The lowest piece of a robot's upper arm turns about a level axis between two cheeks, driven from one side.

Datum: that axis, midway between the cheeks; x to the rear, y toward the free side, z up.
- Cheeks at y = ±72.
- Gear: 142 mm across, bears at y = −32.5, with 12 M5 screws on a 132 mm circle. Its shaft's bearing (32 mm outside) and spring need 12.5 mm more depth.
- Support bearing: 80 mm bore, y = 73 to 83. A 17 mm harness enters through it and leaves upward.
- Next link: a face centred on (19.5, 0, 80), leaning 10° to the rear. Along and across it, eight M6 screws at (−52, ±50), (−41, ±61.5), (50, ±50), (39, ±61.5), and 6 mm pins at (0, ±60).
- End stops meet it at the front, x = −41, and on a pad seat at x = 77.5, z = 58.
- Threads for fittings: M10 for a range stop, on the driven side at x = 66, z = 58, and M5 in the barrel's underside at y = −20.
- Peak torque 395 N m; up to 675 N m twists the upper face. Indoors. Quantity: 800 a year.

Gear, support bearing and harness all meet in one hollow barrel, so I cast it in A356 round a sand core and mill the seats. The walls are 6 to 7 mm.

The barrel's radius is 75 mm. The gear's recess, 142 mm across and 37.5 mm deep, leaves a ring of 3 to 4 mm, which only locates the gear. The torque goes through the recess floor: 395 / (12 × 0.066) = 0.5 kN of friction for each M5.

On the free side the casting ends in a hollow trunnion, machined to 80.01 mm for a tight inner ring. Its 65 mm bore takes a bush for the harness, and through it one reaches the screws of a cable clamp and an earth terminal inside.

At the upper face, the front and rear screws stand about 91 mm apart, so bending pulls four of them with 395 / (4 × 0.091) = 1.1 kN each. Friction holds a twist of 8 × 10 kN × 0.15 × 0.072 m = 0.86 kN m.

The M5 hole in the barrel's underside lies midway between two gear screws, 5° to the rear of straight down. Its drill goes 9.3 mm deep, but only 7.2 mm of metal covers the end of a gear screw's hole, so straight opposite the upper face, in line with one, it would break in by 2 mm. Midway, about 13 mm of metal is left to each.

The model, in CadQuery:

```python
"""Upper arm root."""

import math
import cadquery as cq


def polar(r, degrees, centre=(0, 0)):
    return centre[0] + r * math.cos(math.radians(degrees)), centre[1] + r * math.sin(math.radians(degrees))


DRAFT = 0.02  # 1.15 degrees, outside
STOCK = 2  # on faces that are machined
WALL = 6  # links
J2_LEAN = 34.7
J2_CHEEK = 72
ARM_HALF, ARM_FRONT, ARM_REAR, BARREL_R = 70, -41, 80, 75
SEAM_TILT = 10
SEAM_HEIGHT = 80
GEAR_OUTSIDE, GEAR_LONG, GEAR_SCREWS_D = 142, 42, 132
SPLINE_AT = J2_CHEEK + 2.5  # the circular spline's face, along its joint
FLEX_AT = SPLINE_AT - GEAR_LONG
TRUNNION_BEARING_BORE = 80  # 6816
SHAFT_BEARING_OUTSIDE, SHAFT_BEARING_WIDE = 32, 9  # 6002
TIGHT = 0.01
SLIP = 0.03
SPRING_FITTED = 2.5


def corners(*points):
    """The circles (x, y, r) that round the corners (x, y, r) of a counter-clockwise polygon; r is negative in a hollow."""
    circles = []
    for before, (x, y, r), after in zip((points[-1], *points), points, (*points[1:], points[0])):
        u, v = (cq.Vector(p[0] - x, p[1] - y).normalized() for p in (before, after))
        centre = cq.Vector(x, y) + (u + v) * (r / u.cross(v).Length)
        circles.append((centre.x, centre.y, math.copysign(r, v.cross(u).z)))
    return circles


def oblong(x0, x1, y0, y1, r):
    return corners((x0, y0, r), (x1, y0, r), (x1, y1, r), (x0, y1, r))


def outline(circles, plane, z, grow=0.0, least=0.6):
    """A band laid counter-clockwise round circles (x, y, r), grown by so much all round, at a height over the plane."""
    normals = [math.degrees(math.atan2(b[1] - a[1], b[0] - a[0]) - math.acos((a[2] - b[2]) / math.dist(a[:2], b[:2])))
               for a, b in zip(circles, (*circles[1:], circles[0]))]
    arcs = []
    for (x, y, r), enter, leave in zip(circles, (normals[-1], *normals), normals):
        sweep = (leave - enter) % 360 if r > 0 else -((enter - leave) % 360)
        size = math.copysign(max((r + grow) * math.copysign(1, r), least), r)
        centre = polar((r + grow - size) / math.cos(math.radians(sweep / 2)), enter + sweep / 2, (x, y))
        arcs.append([polar(size, enter + sweep * f, centre) for f in (0, 0.5, 1)])
    band = cq.Workplane(plane).workplane(offset=z).moveTo(*arcs[0][0]).threePointArc(*arcs[0][1:])
    for start, middle, end in arcs[1:]:
        band = band.lineTo(*start).threePointArc(middle, end)
    return band.close().val()


def prism(circles, plane, *levels):
    """An outline carried through levels (height, growth) over a plane."""
    return cq.Workplane(obj=cq.Solid.makeLoft([outline(circles, plane, z, grow) for z, grow in levels], True))


def parted(circles, half, edge, grow=0.0):
    """Widest at the parting plane, with draft to both sides; the outline holds half way out."""
    lean = DRAFT * half / 2
    solid = prism(circles, cq.Plane.named("XZ"), (-half, grow - lean), (0, grow + lean), (half, grow - lean))
    return solid.faces("|Y").edges().fillet(edge)


def turned(points):
    """A section (r, y) revolved about y."""
    return cq.Workplane("XY").polyline(points).close().revolve(360, (0, 0, 0), (0, 1, 0))


def tilted(x, z, degrees):
    """A plane through (x, 0, z) whose normal leans so far from upright toward the rear."""
    lean = math.radians(degrees)
    return cq.Plane((x, 0, z), (math.cos(lean), 0, -math.sin(lean)), (math.sin(lean), 0, math.cos(lean)))


PITCH = {4: 0.7, 5: 0.8, 6: 1.0, 10: 1.5}
LEAD_IN = 0.5
POINT = 0.5 / math.tan(math.radians(70))  # a 140 degree drill's point, for each mm of diameter


def drilled(places, d, depth, pilot, deep):
    """Holes at the places, with the deeper ones of the drill that goes before the tap or reamer."""
    section = [(0, -deep - POINT * pilot), (pilot / 2, -deep), (pilot / 2, -depth), (d / 2, -depth), (d / 2, 0.5), (0, 0.5)]
    hole = cq.Workplane("XZ").polyline(section).close().revolve(360, (0, 0, 0), (0, 1, 0)).val()
    return places.eachpoint(lambda loc: hole.moved(loc), True)


def reamed(places, d, depth):
    return drilled(places, d, depth, d - 0.2, depth + 0.7)


def tapped(places, m, depth):
    pitch = PITCH[m]
    return drilled(places, m, depth, round((m - pitch) * 20) / 20, depth + 1.5 * pitch + 0.3)


SEAM_X = (ARM_FRONT + ARM_REAR) / 2
ROOT_SEAM = tilted(SEAM_X, SEAM_HEIGHT, SEAM_TILT)  # about J2


def seam_end(x, lift):
    """Where the upright face at x meets the seam plane when it is lifted along its normal."""
    return x, SEAM_HEIGHT - (x - SEAM_X) * math.tan(math.radians(SEAM_TILT)) + lift / math.cos(math.radians(SEAM_TILT))


ROOT_SIDE = [(0, 0, BARREL_R), *corners((ARM_REAR - 5, 0, 1), (*seam_end(ARM_REAR, STOCK), 2), (*seam_end(ARM_FRONT, STOCK), 2),
                                        (ARM_FRONT - 1, 66, 30), (-66, 36, 1))[1:4]]
POST_R, POST_STOCK = 5.5, 1.5
LINER_OUTSIDE, LINER_LONG, BARB = 65, 22, 0.5  # a slit bush; the barb snaps into a groove in the trunnion
BARB_LONG = 3
WAIST_SCREWS = [(u, s * v) for u, v in ((-52, 50), (-41, 61.5), (50, 50), (39, 61.5)) for s in (-1, 1)]
WAIST_DOWELS = [(0, -60), (0, 60)]
STOP_BOSS = (66, 58)
ROOT_CLIP, ROOT_EARTH = (14, -6, 19), (14, -6, -17)  # reached through the trunnion
BARREL_LEAN = 210 - J2_LEAN  # midway between two gear screws, clear of their holes

# trunnion, with the journal for its bearing
trunnion_end = J2_CHEEK + 11
journal_r = (TRUNNION_BEARING_BORE + TIGHT) / 2
trunnion = turned([
    (0, ARM_HALF - 5), (43.5, ARM_HALF - 5), (43.5 - DRAFT * (J2_CHEEK + 1 - ARM_HALF + 5), J2_CHEEK + 1), (journal_r, J2_CHEEK + 1),
    (journal_r, trunnion_end - LEAD_IN), (journal_r - LEAD_IN, trunnion_end), (0, trunnion_end)])

# boss for a range stop
boss_end = ARM_HALF + 0.3
stop_boss = turned([
    (0, 5 - ARM_HALF), (8.5, 5 - ARM_HALF), (8.5 - 0.1 * (boss_end - ARM_HALF + 5), -boss_end), (0, -boss_end)
]).translate((STOP_BOSS[0], 0, STOP_BOSS[1]))

skin = parted(ROOT_SIDE, ARM_HALF, 1).union(trunnion).union(stop_boss)

# the core leaves the gear's floor, the flange under the seam and two posts
room = cq.Workplane(ROOT_SEAM).transformed(offset=(0, 11 - FLEX_AT, -200)).box(400, 100, 184, centered=(True, False, False))
gear_floor = turned([
    (0, 17.5 - FLEX_AT), (21, 17.5 - FLEX_AT), (25, 8 - FLEX_AT), (57, 8 - FLEX_AT),
    (60, 18 - FLEX_AT), (74, 18 - FLEX_AT), (74, -40), (0, -40)])
post = turned([(0, -20), (POST_R + 1.5, -20), (POST_R + 1.5 * POST_STOCK / (20 + POST_STOCK), 0), (0, 0)])
# a core through the seam's flange
seam_print = prism(oblong(-30, 30, -26, 30, 4), cq.Plane(ROOT_SEAM.origin, ROOT_SEAM.xDir, (0, -1, 0)),
                   *[(-y, -DRAFT * 1.2 * abs(y)) for y in (46, 0, -14)])
core = (
    parted(ROOT_SIDE, ARM_HALF - WALL - 1, 0.5, -WALL)
    .intersect(room)
    .cut(gear_floor)
    .cut(post.translate(ROOT_CLIP))
    .cut(post.translate(ROOT_EARTH))
    .union(seam_print)
)

# liner seat, and the groove for the liner's barb
liner_r, groove_r = LINER_OUTSIDE / 2, LINER_OUTSIDE / 2 + BARB + 0.05
groove_at = trunnion_end - (LINER_LONG - BARB_LONG - 0.2)
liner_seat = turned([
    (0, groove_at - BARB_LONG - 1), (groove_r, groove_at - BARB_LONG - 1), (groove_r, groove_at), (liner_r, groove_at),
    (liner_r, trunnion_end - LEAD_IN), (liner_r + LEAD_IN, trunnion_end), (0, trunnion_end)])

# gear recess and bearing seat
gear_r = GEAR_OUTSIDE / 2
seat_r = (SHAFT_BEARING_OUTSIDE + SLIP / 2) / 2  # slides in its seat, so that heat and tolerances don't jam the bearings
seat_floor = SHAFT_BEARING_WIDE + 1 + SPRING_FITTED - FLEX_AT
gear_recess = turned([
    (0, seat_floor), (seat_r, seat_floor), (seat_r, LEAD_IN - FLEX_AT), (seat_r + LEAD_IN, -FLEX_AT),
    (gear_r, -FLEX_AT), (gear_r, LEAD_IN - ARM_HALF), (gear_r + LEAD_IN, -ARM_HALF), (0, -ARM_HALF)])

seam = cq.Workplane(ROOT_SEAM).rect(400, 400).extrude(8)
# the pad ends J2's way back
pad_seat = cq.Workplane("YZ", origin=(ARM_REAR - 2.5, 0, 58)).rect(24, 18).extrude(5).edges("|X").fillet(4)

post_screws = tapped(cq.Workplane("ZX", origin=(0, ROOT_CLIP[1], 0)).pushPoints([(z, x) for x, _, z in (ROOT_CLIP, ROOT_EARTH)]), 4, 8.5)
gear_screws = tapped(cq.Workplane("XZ", origin=(0, -FLEX_AT, 0)).polarArray(GEAR_SCREWS_D / 2, 15 + J2_LEAN - 90, 360, 12), 5, 12.2)
range_stop = tapped(cq.Workplane("XZ", origin=(0, -boss_end, 0)).pushPoints([STOP_BOSS]), 10, 12)
waist_screws = tapped(cq.Workplane(ROOT_SEAM).pushPoints(WAIST_SCREWS), 6, 10.5)
dowels = reamed(cq.Workplane(ROOT_SEAM).pushPoints(WAIST_DOWELS), 6, 7)
barrel_hole = tapped(cq.Workplane(tilted(*polar(BARREL_R + 0.3, 90 - BARREL_LEAN), BARREL_LEAN)).pushPoints([(0, -20)]), 5, 7)

root = skin.cut(core)
for feature in (liner_seat, post_screws, gear_recess, gear_screws, range_stop, seam, waist_screws, dowels, pad_seat, barrel_hole):
    root = root.cut(feature, clean=False)

result = root
```
